A removable slotted plate divides an oven's chamber from the heaters and fan behind it. Your part fixes the plate to the chamber's side wall, one at each side.

Datum: the middle of the plate's back face, x across, y backward, z up.

- Chamber walls at x = ±300; floor and roof at z = ±450, with 3 mm inside corner radii.
- The plate ends at x = ±286 and z = ±448. Its air slots reach x = ±244 and must stay open.
- M4 screws from the front at x = ±276, z = ±240 and ±420. Nobody can reach behind the plate to hold a nut.
- The fan's deck, 598 wide, passes between the two parts at z = 332. Its front lip ends at x = ±264.

The plate weighs about 40 N, and the fan puts up to 200 Pa across it, some 100 N. Moist air at 200 °C flows on both sides. Air should not slip past the plate's edges. 1200 a year are needed.

An angle gives the plate a seat and the wall a surface to weld to. I bend it from 1.0 mm 304, laser-cut, and passivate it after welding, as it stands in hot moist air.

The face is 35 wide, from the wall to x = 265. It covers the 14 mm gap beside the plate and laps the plate by 21 mm, so little air slips past. It stays 21 mm clear of the slots and 1 mm clear of the deck's lip.

The leg runs 20 mm back along the wall. Its 1.0 mm thickness just suits the 598 wide deck, which leaves 1 mm at each wall. A thicker leg would be in its way.

Four 5.4 mm holes take self-clinching M4 nuts, so the plate comes off from the front with one tool. One millimetre of sheet is too thin to tap for M4.

At 894 long, the angle ends before the 3 mm corner radii at floor and roof. Its hole pattern is symmetrical, so the same piece fits both sides.

The part in CadQuery (millimetres):

```python
"""Duct angle. Here x is across, y up and z forward; the middle of the plate's back face lies at (0, 0, -1)."""

import cadquery as cq

INOX = 1.0
CLINCH = {4: (5.4, 7.9, 2), 5: (6.4, 8.7, 2), 6: (8.7, 11, 4)}  # hole, body, height
ROOM_W, ROOM_H = 600, 900
COVE_R = 3
DUCT_ANGLE = (35, 20)
DUCT_SCREW_X = 276
DUCT_GRIDS = (2 * DUCT_SCREW_X, 480, 2, 2), (2 * DUCT_SCREW_X, 840, 2, 2)


def drill(body, patterns, d, reach=16):
    """Holes in the piece, one under each fastener."""
    for pattern in patterns:
        body = body.cut(cq.Workplane("XY").rarray(*pattern).circle(d / 2).extrude(reach, both=True))
    return body


face, leg = DUCT_ANGLE
angle = (
    cq.Workplane("XZ")
    .moveTo(ROOM_W / 2 - face, -INOX)
    .hLine(face - 2 * INOX)
    .tangentArcPoint((2 * INOX, -2 * INOX))
    .vLine(-(leg - 2 * INOX))
    .hLine(-INOX)
    .vLine(leg - 2 * INOX)
    .tangentArcPoint((-INOX, INOX))
    .hLine(-(face - 2 * INOX))
    .close()
    .extrude((ROOM_H - 2 * COVE_R) / 2, both=True)
)
angle = drill(angle, DUCT_GRIDS, CLINCH[4][0])

result = angle
```
